This part joins a lamp's U-shaped yoke to its foot. Take the top of the foot's crown as zero.
- Above: the yoke, a flat bar 10 wide and 3 thick, with its underside at +5.5. Its hole is 8.1 x 5.1 mm with 1.5 mm corners, the long way along the bar. The bar is flat for 6.5 mm either side of the centre, then bends upward.
- Below: two sheets, 2.3 mm together, with 6.5 mm square holes with 1 mm corners; then an iron block with an 8.5 mm bore, down to -35; a 1.5 mm washer; and an M6 lock nut 7 mm high.
- The bottom plate is at -55.
- The yoke must never turn relative to the foot.
- Worst load: 14 N across the bar, 194.5 mm above its underside.
- The joint with the yoke is permanent. Yearly need: 10,000.

Two joints must resist turning, so each end gets a shape that can't rotate. An 8 x 5 mm spigot fills the yoke's oblong hole and is riveted over into a head 11 x 8 mm and 1.2 high. Under the neck, a 6.4 mm square, 3 mm long, passes both sheets.

The neck is 16 mm across with 1.5 mm rounds, which leaves a 13 mm flat face, exactly the yoke's flat length. Clamped faces carry the load. If the rivet worked loose, the spigot would take 14 × 194.5 = 2.7 N m across its 5 mm side, about 92 MPa.

The M6 shank reaches 46 mm down. Block, washer and nut end at 43.5, so 2.5 mm stands out and the nut's locking insert is fully engaged.

C260 brass wire is cold headed, the square trimmed and the thread rolled. This brass is ductile enough to be riveted.

The part in FreeCAD (millimetres):

```python
"""Stud. The neck between base and yoke: squared and threaded below, riveted over above."""

import FreeCAD as App
import Part
from FreeCAD import Vector

CROWN_Z = 57
YOKE_Z = 62.5  # underside of the yoke's bend
YOKE_T = 3
NECK_D, NECK_H, NECK_ROUND = 16, YOKE_Z - CROWN_Z, 1.5
STUD_D = 6
STUD_L = 46
KEY, KEY_ROUND, KEY_L = 6.4, 1, 3  # a square under the neck, so that the stud can't turn in cap and base
SPIGOT, SPIGOT_ROUND, RIVET_SPREAD, RIVET_H = (8, 5), 1.5, 1.5, 1.2  # oblong, so that the yoke can't turn on the stud
CHAMFER = 0.5


def rounded_block(length, width, height, radius, z):
    block = Part.makeBox(length, width, height, Vector(-length / 2, -width / 2, z))
    return block.makeFillet(radius, [e for e in block.Edges if e.BoundBox.ZLength > height / 2])


def spigot(z, height, spread=0):
    return rounded_block(SPIGOT[0] + 2 * spread, SPIGOT[1] + 2 * spread, height, SPIGOT_ROUND + spread, z)


riveted = True

neck = Part.makeCylinder(NECK_D / 2, NECK_H)
neck = neck.makeFillet(NECK_ROUND, [e for e in neck.Edges if isinstance(e.Curve, Part.Circle)])
square = rounded_block(KEY, KEY, KEY_L, KEY_ROUND, -KEY_L)
shank = Part.makeCylinder(STUD_D / 2, STUD_L, Vector(0, 0, -STUD_L))
shank = shank.makeChamfer(CHAMFER, [e for e in shank.Edges if e.BoundBox.ZMax < -STUD_L / 2])
oblong = spigot(NECK_H, YOKE_T)

stud = neck.fuse(square).fuse(shank).fuse(oblong)
if riveted:
    rivet = spigot(NECK_H + YOKE_T, RIVET_H, RIVET_SPREAD)
    rivet_top = [e for e in rivet.Edges if e.BoundBox.ZMin > NECK_H + YOKE_T + RIVET_H / 2]
    rivet = rivet.makeFillet(0.8 * RIVET_H, rivet_top)
    stud = stud.fuse(rivet)

result = stud.removeSplitter()
Part.show(result)
```
